- Anchors a shoulder strap to the end of an accordion case. Two per instrument, 6,000 a year.
- The strap is 20 mm wide and must pass through and lie flat.
- The case end has two 4.2 mm holes, 30 mm apart. The wood is 12 mm thick at one and 25 mm at the other. Both can be reached from inside with a spanner.
- Worst load: 100 N from the strap, parallel to the case's surface and square to the line through the holes.
- The fitting may stand at most 20 mm above the surface, so that the instrument fits its bag.
- It must not loosen under constant tugging, or rust from sweat and damp.

A bridge of bent wire gives the strap a smooth round bar and needs no welding. I use 4 mm stainless 304, with an M4 thread on each leg. A washer and nut on both sides of the wood clamp each leg, with a lock nut inside.

The legs are 30 mm apart, which leaves 21 mm between their washers. The bar's centre is 10 mm above the wood, so the whole stands 12 mm high. The 5 mm bends leave 30 - 2 x 5 = 20 mm of straight bar, the strap's full width, so it lies flat. Bends of 6 mm would leave 18 mm, 2 mm too little, and the strap's edges would curl.

The legs differ because the wood does. They reach 19.5 and 32.5 mm below the surface, 7.5 mm past the wood in each case, enough for a 0.8 mm washer and a 5 mm lock nut.

The weakest section is the thread root at the outer nut, 7.2 mm below the bar. Each leg takes 50 N: 50 x 7.2 = 360 N·mm on 3.04 mm³, about 120 MPa, well below yield.

CAD program (FreeCAD, mm):

```python
"""Strap bracket. A wire bridge for the shoulder straps; both legs are threaded M4, with a washer and a nut on each side of the wall."""

import math

import FreeCAD as App
import Part
from FreeCAD import Vector

WALL = 12
END = 25
BRACKET_X = (20, 50)
BRACKET_HIGH = 10
BRACKET_R = 5  # leaves 20 mm of straight bar, the strap's width
BRACKET_WIRE = 4
BRACKET_LEGS = (WALL + 7.5, END + 7.5)

start = Vector(BRACKET_X[0], 0, -BRACKET_LEGS[0])
left_low = Vector(BRACKET_X[0], 0, BRACKET_HIGH - BRACKET_R)
left_high = Vector(BRACKET_X[0] + BRACKET_R, 0, BRACKET_HIGH)
right_high = Vector(BRACKET_X[1] - BRACKET_R, 0, BRACKET_HIGH)
right_low = Vector(BRACKET_X[1], 0, BRACKET_HIGH - BRACKET_R)
end = Vector(BRACKET_X[1], 0, -BRACKET_LEGS[1])

# middle of each bend
inset = BRACKET_R * (1 - math.sqrt(0.5))
left_mid = Vector(BRACKET_X[0] + inset, 0, BRACKET_HIGH - inset)
right_mid = Vector(BRACKET_X[1] - inset, 0, BRACKET_HIGH - inset)

path = Part.Wire([
    Part.LineSegment(start, left_low).toShape(),
    Part.Arc(left_low, left_mid, left_high).toShape(),
    Part.LineSegment(left_high, right_high).toShape(),
    Part.Arc(right_high, right_mid, right_low).toShape(),
    Part.LineSegment(right_low, end).toShape(),
])

profile = Part.Wire([Part.Circle(start, Vector(0, 0, 1), BRACKET_WIRE / 2).toShape()])
bracket = path.makePipeShell([profile], True, False)

result = bracket
Part.show(result)
```
